A steel deck, 2 mm thick and 729 mm long, has to lie flush between the beams of a bench frame, and this part carries one long edge of it. Taking the top of the side beam as datum, the deck's underside is 2 mm down, bonding tape 1 mm thick and 19 mm wide lies beneath it, and the beam's slot for M6 nuts runs 20 mm down. The end beams stand 730 mm apart. Up to 100 N may rest on the deck, and nearly all of it can come to this edge when it rests close by. Ten are needed a year.

An angle does the whole job: one leg lies under the tape and the other hangs against the beam. I take 20 x 30 x 2 mm aluminium angle. The 20 mm leg is just wider than the 19 mm tape, and the 30 mm leg reaches past the slot.

The supporting face must lie 3 mm below the beam's top, so the screw holes are 17 mm below that face. There are three, at the middle and 300 mm to each side. At 6.6 mm for M6 they allow 0.3 mm up or down, enough to bring the deck flush before tightening. The length is 728 mm, which leaves 1 mm at each end. Saw and drill are all it needs; it stays hidden under the deck, so I leave it uncoated.

The part in CadQuery (millimetres):

```python
"""Side ledge, drawn upside down: z = 0 is the face under the tape, 3 mm below the beam's top, and z runs down the beam, whose face is y = 0."""

import cadquery as cq

FOOT_RISE = 30  # bench to the beams' underside
BEAM_H = 80
CORE_PITCH = 40
DECK_Z = FOOT_RISE + BEAM_H
BEAM_Z = FOOT_RISE + BEAM_H / 2
UPPER_Z = BEAM_Z + CORE_PITCH / 2
DECK_T = 2
TAPE_T = 1
LEDGE_W, LEDGE_H, LEDGE_T = 20, 30, 2
SIDE_LEDGE_L, SIDE_LEDGE_HOLES = 728, (-300, 0, 300)
LEDGE_Z = DECK_Z - DECK_T - TAPE_T
LEDGE_DROP = LEDGE_Z - UPPER_Z
CLEAR = {4: 4.5, 5: 5.5, 6: 6.6, 8: 8.4}

length = SIDE_LEDGE_L
holes = SIDE_LEDGE_HOLES

angle = (
    cq.Workplane("YZ")
    .polyline(
        [
            (0, 0),
            (LEDGE_W, 0),
            (LEDGE_W, LEDGE_T),
            (LEDGE_T, LEDGE_T),
            (LEDGE_T, LEDGE_H),
            (0, LEDGE_H),
        ]
    )
    .close()
    .extrude(length / 2, both=True)
    .copyWorkplane(cq.Workplane("XZ"))
    .pushPoints([(x, LEDGE_DROP) for x in holes])
    .hole(CLEAR[6])
)

result = angle
```
